To keep grass out of a mower's drive wheel and cover its axle screw, we need a disc that goes on and comes off without tools, 8,000 a year. Measure inward from the wheel's outer face. The tyre leaves a round opening 94.4 mm across and 3.5 mm deep; there the rim's mouth begins, 83 mm inside. The axle screw's head comes up to 9 mm below the face. A web in the rim has its back at 29 mm, with four windows 9.2 mm wide and 3 mm high, their outer edges 40 mm from the axis. Fingers can reach the back of the web. It sees sun, rain and knocks from kerbs, but no drive torque.

The disc is moulded in ASA for sunlight, 92 mm across, so it fills the opening with 1.2 mm to spare all round. Its edge rests on the rim's mouth and a short skirt centres it there, so knocks go into the rim and not into the fastening.

Four hooks, 8 mm wide and 1.5 mm thick at their tips, reach through the windows and catch behind the web with 0.2 mm of play. Each must bend 0.8 mm to pass. They are free over 23 mm below the skirt and 2 mm thick there, so that strains them by 1.5 × 2 × 0.8 / 23² = 0.5%, and the disc can be snapped on and off many times. To remove the disc, the hooks are pressed inward from behind.

The plate is a little over 2 mm thick, and its middle is sunk by 1.2 mm, still well clear of the axle screw.

CAD program (CadQuery, mm):

```python
"""Rear disc, drawn about the wheel's axis. z runs outward from the tyre's middle, so the wheel's outer face is at z = 18."""

import math
import cadquery as cq

RIB_DRAFT = 0.6
RIB_SLOPE = math.tan(math.radians(RIB_DRAFT))
TYRE_W = 36
DISC_R = 46
BADGE_R = 23
WEB_Z = -11
HOOKS, HOOK_W, HOOK_T, HOOK_INSET, BARB = 4, 8, 1.5, 6.2, 1  # the discs' snap hooks


def rib(x0, x1, y0, y1, root_z, tip_z):
    """A drafted rib or core blade, given at its tip."""
    grow = abs(tip_z - root_z) * RIB_SLOPE
    return (
        cq.Workplane("XY", origin=((x0 + x1) / 2, (y0 + y1) / 2, root_z))
        .rect(x1 - x0 + 2 * grow, y1 - y0 + 2 * grow)
        .workplane(offset=tip_z - root_z)
        .rect(x1 - x0, y1 - y0)
        .loft(ruled=True)
    )


r = DISC_R
width = TYRE_W

face, seat, skirt, out, ledge = width / 2, width / 2 - 3.5, r - 4.6, r - HOOK_INSET, WEB_Z - 0.2
barb = (
    cq.Workplane("XZ")
    .polyline([(out - 0.2, ledge), (out - 0.2, ledge - 3.4), (out + BARB, ledge - 0.6), (out + BARB, ledge)])
    .close()
    .extrude(HOOK_W / 2 - 0.4, both=True)
)
hook = rib(out - HOOK_T, out, -HOOK_W / 2, HOOK_W / 2, face - 2, ledge - 3.5).union(barb)

disc = (
    cq.Workplane("XZ")
    .polyline([
        (0, face - 1.2), (BADGE_R, face - 1.2), (BADGE_R + 1.5, face), (r - 1, face - 0.8), (r - 0.05, face - 1.6), (r, seat), (skirt, seat), (skirt - 0.2, seat - 3),
        (skirt - 2, seat - 3), (skirt - 2.2, face - 2.9), (BADGE_R + 2.2, face - 2.4), (BADGE_R + 0.5, face - 3.5), (0, face - 3.5),
    ])
    .close()
    .revolve(360, (0, 0, 0), (0, 1, 0))
)
for i in range(HOOKS):
    disc = disc.union(hook.rotate((0, 0, 0), (0, 0, 1), i * 360 / HOOKS))

result = disc
```
